- Keeps coolant out of a hand hole in the back of a robot's shoulder casting.
- The hole measures 40 × 58 mm; take its centre as datum.
- Round it lies a milled flat, 54 × 84 mm with 8 mm corners. A steel cover of the same outline, 2.3 mm thick, goes on top.
- Four M4 screws at ±16 mm across and ±36 mm along hold the cover, tightened to only 0.35 N m. There is no metal stop.
- The swinging arm's buffer comes close above the cover, so the seam must be no more than 1 mm high once closed.
- Coolant, oil mist, up to 45 °C.
- Yearly need: 2,000.

The low seam decides the thickness: 1 mm solid NBR, squeezed 20% to 0.8 mm. Foam would need more height for the same seal.

At 0.35 N m the screws give little force, and along the sides they stand 72 mm apart under a thin cover. The seal is therefore a band only 1.8 mm wide, following the cover's edge, so that the cover presses it between the screws too.

The screws lie inside the band. Each has an eye, 10.9 mm across round a 4.5 mm hole, joined to the band's short ends with 0.5 mm radii. The eyes seal the screw holes and keep the limp frame in place while the cover goes on. They end 30.5 mm from the middle and so stay clear of the hand hole's edge at 29.

A steel-rule die cuts it from sheet in one stroke.

CAD program (build123d, mm):

```python
"""Turret gasket."""

import math
from build123d import *

GASKET_T = 2
GASKET_EYE = 3.2
GASKET_R = 0.5
CLEAR = {3: 3.4, 4: 4.5, 5: 5.5, 6: 6.6, 8: 9, 10: 12}
HATCH_SIZE = (54, 84)
HATCH_SCREWS = (32, 72)
HATCH_GASKET_T = 1
HATCH_GASKET_W = 1.8


def corners(w, h, at=(0, 0)):
    return [(at[0] + su * w / 2, at[1] + sv * h / 2) for su, sv in ((1, 1), (-1, 1), (-1, -1), (1, -1))]


def point(axis, level, u=0, v=0):
    return Vector({"X": (level, u, v), "Y": (u, level, v), "Z": (u, v, level)}[axis[-1]])


HATCH_SPOTS = corners(*HATCH_SCREWS)


def outline_face(axis, level, outline, radius=0):
    face = Face(Wire.make_polygon([point(axis, level, *p) for p in outline]))
    return face.fillet_2d(radius, face.vertices()) if radius else face


def gasket(outside, inside, spots, thickness=GASKET_T, hole=CLEAR[4]):
    """A flat gasket between two outlines, with an eye round each screw."""
    with BuildPart() as part:
        with BuildSketch():
            add(outside)
            add(inside, mode=Mode.SUBTRACT)
            with Locations(*spots):
                Circle(hole / 2 + GASKET_EYE)
                Circle(hole / 2, mode=Mode.SUBTRACT)
        extrude(amount=thickness)
    return part.part


outside = outline_face("Z", 0, corners(*HATCH_SIZE), 8)
spots = HATCH_SPOTS
thickness = HATCH_GASKET_T
width = HATCH_GASKET_W

def on_eye(edge):
    return any(math.isclose(math.dist(tuple(edge.center())[:2], at), CLEAR[4] / 2 + GASKET_EYE, abs_tol=0.001) for at in spots)
with BuildPart() as part:
    add(gasket(outside, Face(outside.outer_wire().offset_2d(-width)), spots, thickness))
    fillet(part.edges().filter_by(Axis.Z).filter_by(on_eye), GASKET_R)

result = part.part
```
